- What it is: the body-side half of a toy robot's left shin. It joins a thigh to a boot that tilts 5° each way.
- Datum: ankle axis at the shin's seam; x toward the body, y back, z up.
- Boot: a 3 mm steel pin on the axis; the boot's wall stands at x = 15.2. A second pin at y = 17.5 carries a rod with a 7 mm hub that reaches x = 14.7 and moves 1.5 mm up and down relative to the shin.
- Thigh: a hollow ABS tube ends inside the shin. Its half section is about 43 x 15 mm at z = 100 and 36 x 13 at z = 73.5. A tab on its front reaches 5.3 mm to each side of the seam and down to z = 115.4.
- Outer half: screws at (y, z) = (-2, 100), through the thigh, and (3, 12); the 5.2 mm tips of their posts enter this half by 1.2 mm. Three dowels, 2 mm across and 2 mm long, at (26.9, 60), (24.8, 25) and (-7.6, 46).
- Load: 67 N sideways at the ankle.
- Two 0.8 mm leads pass up inside.
- 60,000 a year, black.

The knee does not bend, so the shin only has to clamp the thigh firmly. Two ribs, 26.5 mm apart, are cut to the tube's outline with 0.06 mm to spare. A 67 N pull at the ankle loads the lower one with 67 x 100 / 26.5 = 253 N. The upper screw passes through the thigh, so the leg cannot be drawn out.

ABS with 2 mm walls, moulded and drawn toward the body, gives calf and knee guard in the same shot.

At the ankle a 7 mm boss with a 3.15 mm bore stands out to x = 14.95. It leaves 0.3 mm to the boot's wall, so the boot cannot wander sideways. Behind it, a slot of 7.6 x 10.6 mm keeps the rod's hub in line with its pin while it moves up and down. A slotted rib holds the leads clear of the rod. Both screw heads lie in wells here, and three dowel holes align the seam.

CAD program (FreeCAD, mm):

```python
"""Shin inner left. The origin lies on the seam, 170 mm above the ankle axis and 3 mm behind it; x points away from the body."""

import math
import FreeCAD as App
import Part
from FreeCAD import Vector

WALL = 2
DRAFT = 1  # degrees
PIN_DRAFT = 0.6  # on posts, ribs and bores
PLAY = 0.3  # between mouldings that move
LEG_LENGTH = 170
LEG_X, BOOT_X = 32.5, 36
HIP_Y = -3
ROD_Y = 14.5
CRANK_RISE, THROW = 35, 3  # of the crank in the body that swings the leg: its height above the hip, and its throw
SHAFT_D = 3
RUN = 0.15
LEAD_IN = 0.6
CLEAR_D = 2.9
SPIGOT, SPIGOT_D = 1.2, 5.2  # a post's tip, which enters the other half
WELL_D, WELL_POST_D, WELL_FLOOR = 5.5, 8.2, 1.6
DOWEL_D = 2  # of the pins that keep the seams flush
KNEE = [(-99, -16, 19.8, 12.5, 12.5), (-80, -21.5, 19.8, 14.3, 14.3), (-62, -25, 19.8, 15.5, 15.5), (-48, -26, 19.8, 16.5, 16.5), (-22, -26, 19.8, 16.5, 16.5)]
KNEE_CRADLES = (-70, -96.5)  # ribs of the shin that grip the thigh's lower end
KNEE_TAB, KNEE_TAB_HALF = [(-28.5, -47.5), (-30, -54.6), (-23, -54.6), (-23, -46.5)], 5.3
ROD_T = 4
ROD_HUB_D = 7
LEAD_Y = 6
SHIN_CLIPS = (-135,)
KNEE_SCREW = (-5, -70, 23)
SHIN_SCREWS, SHIN_DOWELS = [KNEE_SCREW, (0, -158, 18)], [(23.9, -110), (21.8, -145), (-10.6, -124)]
ANKLE_BOSS_D, ANKLE_HALF = 7, 18.45  # spacers that fill the boot
SHIN = [(-177, -9, 21, 14, 20.6), (-142, -9.5, 25, 15, 20.6), (-107, -18, 27, 18, 20.3), (-88, -24, 26, 18.8, 19.5), (-70, -28.2, 23, 19, 19), (-44, -28.6, 21.6, 19.1, 19.1)]
GUARD = [(-104, -19.6, 11), (-75, -33, 13.2), (-60, -31.3, 12), (-44, -28.8, 9)]  # z, front, half width
CALF = [(-113, -14, 8, 17, 19), (-104, -19, 16, 22, 23.8), (-86, -22, 20, 25, 26), (-71, -19, 19, 23, 23.6), (-58, -13, 17, 20.5, 20.8), (-46, -8, 13, 18, 18)]
CALF_GROOVES = (-81, -89, -97)
SHIN_RIM = [(-40, -47), (-24.5, -47), (-17, -63), (-14, -63), (-9, -60.5), (-2, -60.5), (4, -62.5), (12, -67), (34, -68.5)]
GUARD_CORNER = [(9.2, -46), (15, -58.5), (25, -64), (25, -46)]
SHIN_PAD, SHIN_PAD_HALF = [(-21.5, -103), (-24.5, -94), (-18, -94), (-16, -103)], 5
SHIN_STRIP, SHIN_STRIP_HALF = (-27, -5, -137, -100), 4.4
SHIN_DASHES, SHIN_DASH_X = [(-12.5, -121), (-9, -133)], 7.5
KNOB_D, KNOB_X = 11.5, 24.3


def oval(full):
    """An arch from (0, 0) over a crown at height 1 to (1, 0), as Bezier curves. full: 0.55 is an ellipse, 0.9 nearly square."""
    rise = [(0, 0), (0, full), (0.5 * (1 - full), 1), (0.5, 1)]
    return [rise, [(1 - a, b) for a, b in rise[::-1]]]


def eased(rows, count, trim):
    """Rows at even steps, on curves that pass through the given ones and never overshoot them. trim shortens the run at each end, or lengthens it."""
    steps = [math.hypot(b[0] - a[0], max(abs(v - u) for u, v in zip(a[1:4], b[1:4]))) for a, b in zip(rows, rows[1:])]
    rates = [[(v - u) / h for u, v in zip(a, b)] for a, b, h in zip(rows, rows[1:], steps)]
    slopes = [rates[0], *([2 * p * q / (p + q) if p * q > 0 else 0 for p, q in zip(a, b)] for a, b in zip(rates, rates[1:])), rates[-1]]
    out = []
    for i in range(count):
        s, k = trim[0] + i * (sum(steps) - sum(trim)) / (count - 1), 0
        while k < len(steps) - 1 and s > steps[k]:
            s, k = s - steps[k], k + 1
        t, h = s / steps[k], steps[k]
        out.append([(1 + 2 * t) * (1 - t) ** 2 * a + t * (1 - t) ** 2 * h * p + t * t * (3 - 2 * t) * b + t * t * (t - 1) * h * q for a, b, p, q in zip(rows[k], rows[k + 1], slopes[k], slopes[k + 1])])
    return out


def swell(rows, shape, grow=0, trim=(0, 0), count=10, ruled=False):
    """A lofted half body that stands on the seam. Each row (z, front, back, inner) is an arch of that shape from front to back.
    Flanks and ends lean in by the draft. grow moves the surface out, or in for the room of a shell."""
    rows = [row[:4] for row in rows]
    if ruled:
        rows = [eased(rows[:2], 2, (trim[0], 0))[0], *rows[1:-1], eased(rows[-2:], 2, (0, trim[1]))[1]]
    else:
        rows = eased(rows, count, trim)
    lean, sunk, wires = math.tan(math.radians(DRAFT)), 0.5, []
    for k, (z, front, back, high) in enumerate(rows):
        before, after = rows[max(k - 1, 0)], rows[min(k + 1, len(rows) - 1)]
        run = after[0] - before[0]
        slopes = [way * (after[i] - before[i]) / run for i, way in ((1, -1), (2, 1), (3, 1))]
        mean = 0 if ruled else sum(slopes) / 3
        shift = -grow * mean / math.hypot(1, mean)
        out = [grow * math.hypot(1, s) + s * shift for s in slopes]
        a, b = front - out[0], back + out[1]
        steep, tilt = min(math.hypot(1, max(map(abs, slopes[:2]))), 3), 1 - 2 * k / (len(rows) - 1)

        def place(share, rise):
            h = rise * (high + out[2] + sunk) - sunk
            return Vector(-h, a + (b - a) * share + (1 - 2 * share) * steep * lean * h, z + shift + tilt * lean * h)

        edges = []
        for curve in [*shape, [(1, 0), (0, 0)]]:
            poles = [place(*point) for point in curve]
            if len(poles) > 2:
                bezier = Part.BezierCurve()
                bezier.setPoles(poles)
                edges.append(bezier.toShape())
            else:
                edges.append(Part.makeLine(*poles))
        wires.append(Part.Wire(edges))
    body = Part.makeLoft(wires, True, ruled, False, 8)
    return body.common(Part.makeBox(60, 120, 200, Vector(-60, -60, -200)))


def oblong(u0, u1, v0, v1):
    return [(u0, v0), (u1, v0), (u1, v1), (u0, v1)]


def offset(points, grow):
    """The outline moved out by grow, its corners kept sharp."""
    if sum(a[0] * b[1] - a[1] * b[0] for a, b in zip(points, [*points[1:], points[0]])) < 0:
        points = points[::-1]
    normals = []
    for a, b in zip(points, [*points[1:], points[0]]):
        length = math.hypot(b[0] - a[0], b[1] - a[1])
        normals.append(((b[1] - a[1]) / length, (a[0] - b[0]) / length))
    out = []
    for (u, v), m, n in zip(points, [normals[-1], *normals[:-1]], normals):
        k = grow / (1 + m[0] * n[0] + m[1] * n[1])
        out.append((u + k * (m[0] + n[0]), v + k * (m[1] + n[1])))
    return out


def rounded(body, height, r):
    """Rounds the rim of a body's end at that height."""
    return body.makeFillet(r, [e for e in body.Edges if all(abs(v.X + height) < 1e-5 for v in e.Vertexes)])


def prism(points, start, end, draft=DRAFT):
    """An outline (y, z) drawn from height start to height end, narrowing by the draft. Heights count from the seam toward the body."""
    inset = abs(end - start) * math.tan(math.radians(draft))
    wires = []
    for height, grow in ((start, 0), (end, -inset)):
        corners = [Vector(-height, u, v) for u, v in offset(points, grow)]
        wires.append(Part.makePolygon([*corners, corners[0]]))
    return Part.makeLoft(wires, True, True)


def peg(at, d, start, end, draft=PIN_DRAFT):
    """A round post or core pin, d across at height start. It narrows toward height end by the draft, or widens if that is negative."""
    length = abs(end - start)
    return Part.makeCone(d / 2, d / 2 - length * math.tan(math.radians(draft)), length, Vector(-start, *at), Vector(start - end, 0, 0))


def socket(u, v):
    """Core pin for the seat of a post's tip, with a lead-in, and for the screw's clearance hole."""
    r, hole, through = SPIGOT_D / 2 + 0.1, CLEAR_D / 2, SPIGOT + WELL_FLOOR
    profile = [(0, 0), (r + 0.3, 0), (r, 0.3), (r, SPIGOT), (hole, SPIGOT), (hole, through), (0, through), (0, 0)]
    face = Part.Face(Part.makePolygon([Vector(-h, u + radius, v) for radius, h in profile]))
    return face.revolve(Vector(0, u, v), Vector(1, 0, 0), 360)


FULL = oval(0.68)
SHIN_SHAPE = [[(0, 0), (0.012, 0.6)], [(0.012, 0.6), (0.05, 0.86), (0.24, 0.98)], [(0.24, 0.98), (0.6, 1.06), (1, 0.95), (1, 0)]]
GUARD_SHAPE = [[(0, 0), (0.02, 0.84)], [(0.02, 0.84), (0.14, 0.97)], [(0.14, 0.97), (1, 1)], [(1, 1), (1, 0)]]
ANKLE = (HIP_Y, -LEG_LENGTH)
ANKLE_WALL = ANKLE_HALF - (BOOT_X - LEG_X)  # from the leg's seam to the face of its spacer in the boot


def rod_slot(z):
    """Keeps a hub of the rod in line with its pin, and lets it rise and fall with the stride."""
    r, travel = ROD_HUB_D / 2 + PLAY, (ROD_Y - HIP_Y) * THROW / CRANK_RISE
    start, end = 5, 22
    wires = []
    for height, corner in ((start, r - 0.2), (end, r - 0.2 - (end - start) * math.tan(math.radians(PIN_DRAFT)))):
        arcs = []
        for way_y, way_z, turn in ((1, 1, 0), (-1, 1, 90), (-1, -1, 180), (1, -1, 270)):
            y, mid = ROD_Y + way_y * 0.2, z + way_z * (travel + 0.2)
            angles = [math.radians(turn + t) for t in (0, 45, 90)]
            arcs.append(Part.Arc(*[Vector(-height, y + corner * math.cos(t), mid + corner * math.sin(t)) for t in angles]).toShape())
        edges = []
        for a, b in zip(arcs, [*arcs[1:], arcs[0]]):
            edges += [a, Part.makeLine(a.valueAt(a.LastParameter), b.valueAt(b.FirstParameter))]
        wires.append(Part.Wire(edges))
    return Part.makeLoft(wires, True, True)


def shin_mouth(grow=0):
    """What is cut from the top of the shin: its rim."""
    rim = [*SHIN_RIM, (SHIN_RIM[-1][0], -38), (SHIN_RIM[0][0], -38)]
    return prism(offset(rim, grow), 0, 27, PIN_DRAFT)


def guard(grow=0):
    return swell([(z, front, -10, half) for z, front, half in GUARD], GUARD_SHAPE, grow, trim=(12, 12) if grow else (0, 0), ruled=True)


def shank(grow=0, trim=(0, 0)):
    return swell(SHIN, SHIN_SHAPE, grow, trim, 12)


def calf(grow=0, trim=(0, 0)):
    return swell(CALF, FULL, grow, trim)


def shin_skin():
    skin = calf()
    core = calf(-0.7)
    for z in CALF_GROOVES:
        skin = skin.cut(prism([(-14, z - 3), (16, z + 2), (16, z + 3.1), (-14, z - 1.9)], 15, 27, 0).cut(core))
    skin = skin.fuse(shank()).removeSplitter()
    core = shank(-0.5)
    for y, z in SHIN_DASHES:
        skin = skin.cut(prism(oblong(-20, y, z - 0.65, z + 0.65), 22, SHIN_DASH_X, PIN_DRAFT).cut(core))
    skin = skin.fuse(guard()).removeSplitter()
    corner = [Vector(-x, -36, z) for x, z in GUARD_CORNER]
    skin = skin.cut(Part.Face(Part.makePolygon([*corner, corner[0]])).extrude(Vector(0, 20, 0)))
    skin = skin.fuse(rounded(prism(SHIN_PAD, 0, SHIN_PAD_HALF, 3), SHIN_PAD_HALF, 0.5))
    skin = skin.fuse(shank(0.6).common(prism(oblong(*SHIN_STRIP), 0, SHIN_STRIP_HALF, 3)))
    skin = skin.fuse(rounded(peg(KNEE_SCREW[:2], KNOB_D, 17, KNOB_X, 2), KNOB_X, 1.5))
    skin = skin.fuse(peg(ANKLE, ANKLE_BOSS_D, ANKLE_WALL - 6, ANKLE_WALL)).removeSplitter()
    # the lead-in on the inner side of a leg, from which its pins come
    skin = skin.cut(peg(ANKLE, SHAFT_D + RUN, ANKLE_WALL - LEAD_IN, ANKLE_WALL + 0.1, -45))
    # the wells for the screws' heads
    return skin.cut([peg((u, v), WELL_D, SPIGOT + WELL_FLOOR, deep + 8, -PIN_DRAFT) for u, v, deep in SHIN_SCREWS])


def shin_room():
    room = shank(-WALL, (-1, -1))
    room = room.fuse(calf(-WALL, (9, 12)).cut(shin_mouth(WALL)))
    room = room.fuse(guard(-WALL))
    room = room.fuse(shin_mouth())
    # the notch for the knee's tab
    room = room.fuse(prism(oblong(-36, -20, KNEE_TAB[1][1] - 0.3, -44), 0, KNEE_TAB_HALF + 0.25)).removeSplitter()
    # the thigh's lower end: a tube that runs on inside the shin
    knee = swell(KNEE, oval(0.6), 0.06, count=7)
    for z in KNEE_CRADLES:
        room = room.cut(prism(oblong(-36, 30, z - 0.85, z + 0.85), 27, 0, PIN_DRAFT).cut(knee))
    room = room.cut(prism(oblong(-14, ROD_Y - ROD_HUB_D / 2 - 1.5, SHIN[0][0] - 3, SHIN[0][0] + WALL + 0.3), 27, 0, PIN_DRAFT))  # a floor stiffens the ankle
    # the bearing for the leg's pin, and a pad that guides the rod
    room = room.cut(peg(ANKLE, SHAFT_D + 4.5, ANKLE_WALL - 6, 26, -PIN_DRAFT))
    room = room.fuse(peg(ANKLE, SHAFT_D + RUN, ANKLE_WALL - LEAD_IN, ANKLE_WALL - 7, -PIN_DRAFT))
    room = room.fuse(peg(ANKLE, SHAFT_D + RUN, ANKLE_WALL - 6 + LEAD_IN, ANKLE_WALL - 6.1, -45))
    room = room.cut(peg((ROD_Y, -LEG_LENGTH + 12), 3.6, ROD_T / 2 + PLAY, 26, -PIN_DRAFT))
    room = room.fuse(rod_slot(-LEG_LENGTH))
    # ribs that meet at the seam; they and the floor are slotted for the leads
    room = room.cut([prism(oblong(LEAD_Y - 2.6, LEAD_Y + 2.6, z - 0.9, z + 0.9), 26, 0, PIN_DRAFT) for z in SHIN_CLIPS])
    room = room.fuse([prism(oblong(LEAD_Y - 0.6, LEAD_Y + 0.6, z - 2, z + 2), 0, 3) for z in (*SHIN_CLIPS, SHIN[0][0] + WALL / 2)])
    # the hollow posts at the bottom of which the screws' heads lie
    room = room.cut([peg((u, v), WELL_POST_D, 0, deep + 8, -PIN_DRAFT) for u, v, deep in SHIN_SCREWS])
    room = room.fuse([socket(u, v) for u, v, _ in SHIN_SCREWS])
    # the posts with the holes for the dowels
    room = room.cut([peg(spot, 2 * DOWEL_D + 0.2, 0, 40, -PIN_DRAFT) for spot in SHIN_DOWELS])
    room = room.fuse([peg(spot, DOWEL_D + 0.1, 0, DOWEL_D + 0.6) for spot in SHIN_DOWELS])
    return room.removeSplitter()


result = shin_skin().cut(shin_room()).removeSplitter()
Part.show(result)
```
